The plastic cover of a spraying drone is held at two opposite places, each by one M4 screw put in from outside, and this bracket ties that screw to the body's 3 mm floor plate. Measured from the craft's centre and the plate's top face, the cover's inner face is 174 mm out at the screw's height of 36 mm and leans 3 degrees inward as it rises; the plate has two 3.4 mm holes 151 mm out, 7 mm either side of the middle. Nobody can reach behind the cover once it is on, a hand may tug at it with 50 N, and spray mist gets in. We need 600 a year.

The job is a corner between a flat plate and a leaning wall, so I laser-cut a strip of 2 mm 5052-H32 and bend it once, 3 degrees past square, to lie flat against the cover. This alloy takes a 2 mm inside radius and stands the mist uncoated.

The nut must be captive, because nobody can hold it. Two millimetres of sheet would give an M4 screw fewer than three threads, so the upright has a 5.4 mm hole for a clinch nut, square to the leaning face.

Two M3 screws in the foot keep the tab from turning. It is 28 mm wide: 50 N at 36 mm is 1.8 N m, which gives about 96 MPa at the bend, half of what the sheet yields at.

The model, in CadQuery:

```python
"""Canopy tab. x = 0 is the craft's centre; z = 0 lies 28 mm above the floor plate's top face."""

import math
import cadquery as cq

CLEAR = {3: 3.4, 4: 4.5, 5: 5.5, 6: 6.6}  # clearance holes
ROOT_H = 56
CANOPY_WALL = 2
CANOPY_DRAFT = 3
SKIRT_Z = -26
SKIRT_FLAT = 178
CANOPY_SCREW_Z = 8
TAB_T, TAB_W, TAB_FOOT, TAB_TOP, TAB_BEND, TAB_SCREWS = 2, 28, 143, 18, 2, [(151, -7), (151, 7)]
CLINCH_HOLE = 5.4  # for an M4 clinch nut


def sin(angle):
    return math.sin(math.radians(angle))


def cos(angle):
    return math.cos(math.radians(angle))


def behind(depth, z):
    """The point at height z that lies depth behind the outside of the canopy's skirt."""
    r = SKIRT_FLAT - (z - SKIRT_Z) * math.tan(math.radians(CANOPY_DRAFT))
    return (r - depth / cos(CANOPY_DRAFT), z)


foot = -ROOT_H / 2
top_rise = TAB_T / 2 * sin(CANOPY_DRAFT)  # the top end is square to the leaning leg
outer_corner = behind(CANOPY_WALL, foot)
inner_corner = behind(CANOPY_WALL + TAB_T, foot + TAB_T)

tab = (
    cq.Workplane("XZ")
    .polyline([
        (TAB_FOOT, foot),
        outer_corner,
        behind(CANOPY_WALL, TAB_TOP + top_rise),
        behind(CANOPY_WALL + TAB_T, TAB_TOP - top_rise),
        inner_corner,
        (TAB_FOOT, foot + TAB_T),
    ])
    .close()
    .extrude(TAB_W / 2, both=True)
)

# the bend
for (x, z), radius in [(inner_corner, TAB_BEND), (outer_corner, TAB_BEND + TAB_T)]:
    tab = tab.edges("|Y").edges(cq.selectors.NearestToPointSelector((x, 0, z))).fillet(radius)

screw_holes = (
    cq.Workplane("XY", origin=(0, 0, foot))
    .pushPoints(TAB_SCREWS)
    .circle(CLEAR[3] / 2)
    .extrude(5, both=True)
)

skirt_x, skirt_z = behind(0, CANOPY_SCREW_Z)
skirt_plane = cq.Plane(
    origin=(skirt_x, 0, skirt_z),
    xDir=(0, 1, 0),
    normal=(cos(CANOPY_DRAFT), 0, sin(CANOPY_DRAFT)),
)
clinch_hole = cq.Workplane(skirt_plane).circle(CLINCH_HOLE / 2).extrude(10, both=True)

result = tab.cut(screw_holes).cut(clinch_hole)
```
